- The operator's two button boxes sit at the ends of a horizontal bar. This part joins a box to its bar end.
- Bar: steel tube, 30 mm square. The centre of its end face is the datum.
- Box: its side wall, 260 mm high and 60 mm deep, lies against this part. It has two M5 threads, 29 mm above and below the datum.
- The screws go in from the bar's side. Their heads are 8.5 mm across.
- The box must come off for service; the bar side needn't.
- Load: the box's own 1 kg and a knock of 200 N.
- Wet hands, spray, stone dust.
- Two per machine, so 60 a year.

Since the box is unscrewed from the bar's side, the screws must sit beside the bar. A plate of 40 × 80 mm does that: it overlaps the 30 mm bar by 5 mm on two sides for the weld and reaches past both screws.

The two 5.5 mm holes are 58 mm apart. Each screw head ends 9.7 mm from the bar, which leaves room for the weld and a key. Outside the holes 8 mm of plate remains.

S355 of 4.76 mm welds well to the bar and gives the M5 heads a stiff seat. It is laser-cut with holes and 5 mm corner radii in one pass, then powder-coated with the bar. At 60 a year that needs no tool.

The model, in CadQuery:

```python
"""Cross bar plate."""

import cadquery as cq

T5 = 4.76
CLEAR = {4: 4.5, 5: 5.5, 6: 6.6, 8: 9, 10: 11, 12: 13.5, 16: 17.5, 20: 22}
BAR_PLATE = (40, 80)
BAR_SCREW = 29
BOTH = (1, -1)


def flat(w, h, t, r, holes=(), d=0):
    """A rectangular plate with round corners and one size of hole."""
    plate = cq.Workplane("XY").rect(w, h).extrude(t).edges("|Z").fillet(r)
    if holes:
        plate = plate.cut(cq.Workplane("XY").pushPoints(holes).circle(d / 2).extrude(t))
    return plate


result = flat(*BAR_PLATE, T5, 5, [(0, s * BAR_SCREW) for s in BOTH], CLEAR[5])
```
